A drum motor is hosed down every day. At each end, a turning ring in the drum's hub and a fixed ring on the shaft form a labyrinth that breaks the jet before it meets the lip seal. Design the turning ring. Depths are from the hub's outer face.

- Hub: 35 H7 seat, ending at a shoulder 6 mm deep. The shoulder is open inside 32.8 mm, and the lip seal starts at 6.5 mm.
- Fixed ring: 28.5 mm across down to 1.3 mm, then 24.5 mm down to 3.8 mm. It is fitted last, from outside.
- Behind it a fixed sleeve widens from 18 mm at 3.8 mm to 20 mm at 6 mm.
- The drum turns at 130 rpm. At one end it can shift 1 mm along the shaft either way. Nothing may rub.
- Cleaning foam, no rust.
- The ring comes out from outside when the seal is changed, and may be renewed then.
- 8,000 a year, plus spares.

Water should have to turn corners through narrow gaps, yet the rings must never touch. The bore therefore follows the fixed ring in steps: 29 mm to a depth of 2.5 mm, 25 mm to 5 mm, and 21 mm to the back. The first two leave 0.25 mm all round the fixed ring. Each step lies 1.2 mm behind its partner, so 0.2 mm remains when the drum has shifted its full 1 mm.

The bores only get smaller inward. That lets the fixed ring enter last, and it lets one boring tool reach every step from the front. The last bore passes over the 20 mm sleeve with 0.5 mm to spare.

The outside is 35.04 mm, a light press fit that needs no screws in the washed face. A chamfer at the back starts it in the seat, and the shoulder sets its depth.

I turn it from 303 stainless tube, which cuts easily and needs no tooling, then passivate it.

The part in build123d (millimetres):

```python
"""Outer labyrinth ring. z runs inward, and the hub's outer face is at z = -3.5, so depth = z + 3.5."""

from build123d import *

HUB_Z = -3.5
RING_SEAT = 35
MAZE_D = 29
MAZE_STEP_D = 25
MAZE_STEPS_Z = (-1, 1.5)
RING_Z = 2.5
SLEEVE_D = 20
OUTER_RING_GRIP = 0.04


def section(points):
    """Half section of a round piece from (diameter, z) or (diameter, z, corner radius)."""
    with BuildSketch(Plane.XZ) as half:
        Polygon(*[(d / 2, z) for d, z, *_ in points], align=None)
        for d, z, *radius in points:
            if radius:
                fillet(half.vertices().sort_by_distance((d / 2, z, 0))[0], radius[0])
    return half.sketch.face()


def turned(points):
    with BuildPart() as piece:
        revolve(section(points), Axis.Z)
    return piece.part


MAZE_OUTER_BORE = [(MAZE_D, HUB_Z), (MAZE_D, MAZE_STEPS_Z[0]), (MAZE_STEP_D, MAZE_STEPS_Z[0]),
                   (MAZE_STEP_D, MAZE_STEPS_Z[1]), (SLEEVE_D + 1, MAZE_STEPS_Z[1]), (SLEEVE_D + 1, RING_Z)]

d = RING_SEAT + OUTER_RING_GRIP

result = turned([*MAZE_OUTER_BORE, (d - 0.8, RING_Z), (d, RING_Z - 0.8), (d, HUB_Z + 0.2), (d - 0.4, HUB_Z)])
```
